A core cutter is held and driven in its arbor by two of these, at right angles to each other. All distances are from the arbor's axis. The cutter's shank is 19.05 mm across, with flats at 8.2 mm that are 6.4 mm high and slope out at 45° above and below. The arbor, 32 mm across, has a window for each, 14.2 mm wide and 9.2 mm high with 2.1 mm corners; its floor lies at 8.1 mm, beside the open bore. Around the arbor slides a sleeve, 32.5 mm in bore where it locks and 36 mm where it frees, with a ramp between. Shank and sleeve must push the part out and in by themselves. Together the two carry 150 N m when the drive's clutch slips. Yearly quantity: 4,000.

Each takes 75 N m. The flat is 9.7 mm wide, so it turns against the pin at its edge, 4.85 mm off centre, with 75 / 0.00485 = 15.5 kN. That calls for a hard face as wide as the whole flat, so I mill a block from 100Cr6 flat bar and harden it through.

It is 13.9 mm wide and 9 mm high, an easy fit in the window. The bore opens the window's floor by only 10 mm, so the block rests on both sides of it and can't fall in when the cutter is out.

From the flat to its back it measures 8 mm. The back is an arc of 16.2 mm radius, which bears on the sleeve across its width with 0.05 mm of play.

Chamfers of 1.5 mm run round top and bottom. The shank and the sleeve's ramp move the pin by them, and they clear the window's corners.

The model, in CadQuery:

```python
"""Lock pin. Its face covers a whole flat of the cutter's shank, and its back fits the sleeve; shank and sleeve move it by its chamfers."""

import math

import cadquery as cq

SHANK_FLAT = 8.2
LOCK_W = 13.9
LOCK_H = 9
LOCK_L = 8
LOCK_EDGE = 1.5

back_r = SHANK_FLAT + LOCK_L
corner_x = math.sqrt(back_r**2 - (LOCK_W / 2) ** 2)

pin = (
    cq.Workplane("XY", origin=(0, 0, -LOCK_H / 2))
    .moveTo(SHANK_FLAT, -LOCK_W / 2)
    .lineTo(corner_x, -LOCK_W / 2)
    .threePointArc((back_r, 0), (corner_x, LOCK_W / 2))
    .lineTo(SHANK_FLAT, LOCK_W / 2)
    .close()
    .extrude(LOCK_H)
    .faces("|Z")
    .edges()
    .chamfer(LOCK_EDGE)
)

result = pin
```
